This part forms the bottom and the inboard wall of a welded coolant tank in a firefighting robot; 40 a year.

Take the equipment box's floor as z 0, with x and y from the robot's middle. A folded hood already gives the tank its roof and both end walls. Inside, it spans x -80 to 230, its roof's underside is at z 253, and it reaches from y 76 to y 274. Its two upper folds have a 2 mm inside radius. A flat plate closes the outboard side, with its inner face at y 272. The tank's bottom must stay clear of the box floor.

The pump draws through a weld-in hose spigot of 14 mm at x 43, z 153 in the inboard wall. A relief valve opens at 0.2 bar. The coolant is water-based, from 5 °C upward.

Bottom and inboard wall come from one sheet with one fold, which saves the weld along the tank's lowest inner edge. It is 304 stainless, for the coolant and for welding to the hood.

The wall sets the thickness. At 0.2 bar a panel of 310 × 247 mm in 2 mm sheet sees about 0.39 × 0.02 × 247² / 2² = 120 MPa. In 1.5 mm it would be over 210 MPa, past the steel's 205 MPa yield.

The bottom lies at z 6, clear of the box floor, and runs 196 mm across to the closing plate. The wall rises to z 253 under the hood's roof. Its two top corners are notched 2 × 2 mm, because the hood's folds are round inside and a square corner would hold the sheet off. A 14.2 mm hole takes the suction spigot. Laser and press brake make all of it.

The part in CadQuery (millimetres):

```python
"""Tank trough."""

import cadquery as cq

HULL_BOTTOM = 153
HULL_T = 3
TUBE = 30
FRAME_FLOOR = HULL_BOTTOM + HULL_T
BOARD_T, BOX_T = 25, 3
BOX_BOTTOM = FRAME_FLOOR + TUBE + 2 * BOARD_T
BOX_FLOOR = BOX_BOTTOM + BOX_T
TANK_X, TANK_Y, TANK_H, TANK_LIFT, SHEET_T = (-82, 232), (76, 274), 255, 6, 2
SUCTION_PORT = (43, 392)

top = TANK_H - SHEET_T
x0, x1 = TANK_X[0] + SHEET_T, TANK_X[1] - SHEET_T
y0, y1 = TANK_Y[0], TANK_Y[1] - SHEET_T
bend = 2 * SHEET_T  # outer radius

trough = (
    cq.Workplane("YZ", origin=(x0, 0, 0))
    .moveTo(y1, TANK_LIFT)
    .lineTo(y0 + bend, TANK_LIFT)
    .tangentArcPoint((y0, TANK_LIFT + bend), relative=False)
    .lineTo(y0, top)
    .lineTo(y0 + SHEET_T, top)
    .lineTo(y0 + SHEET_T, TANK_LIFT + bend)
    .tangentArcPoint((y0 + bend, TANK_LIFT + SHEET_T), relative=False)
    .lineTo(y1, TANK_LIFT + SHEET_T)
    .close()
    .extrude(x1 - x0)
)

# room for the hood's bends
notches = (
    cq.Workplane("XZ")
    .pushPoints([(x0 + 1, top - 1), (x1 - 1, top - 1)])
    .rect(2, 2)
    .extrude(-TANK_Y[1])
)
trough = trough.cut(notches)

port = (
    cq.Workplane("XZ", origin=(0, y0, 0))
    .moveTo(SUCTION_PORT[0], SUCTION_PORT[1] - BOX_FLOOR)
    .circle(14.2 / 2)
    .extrude(-SHEET_T)
)
trough = trough.cut(port)

result = trough
```
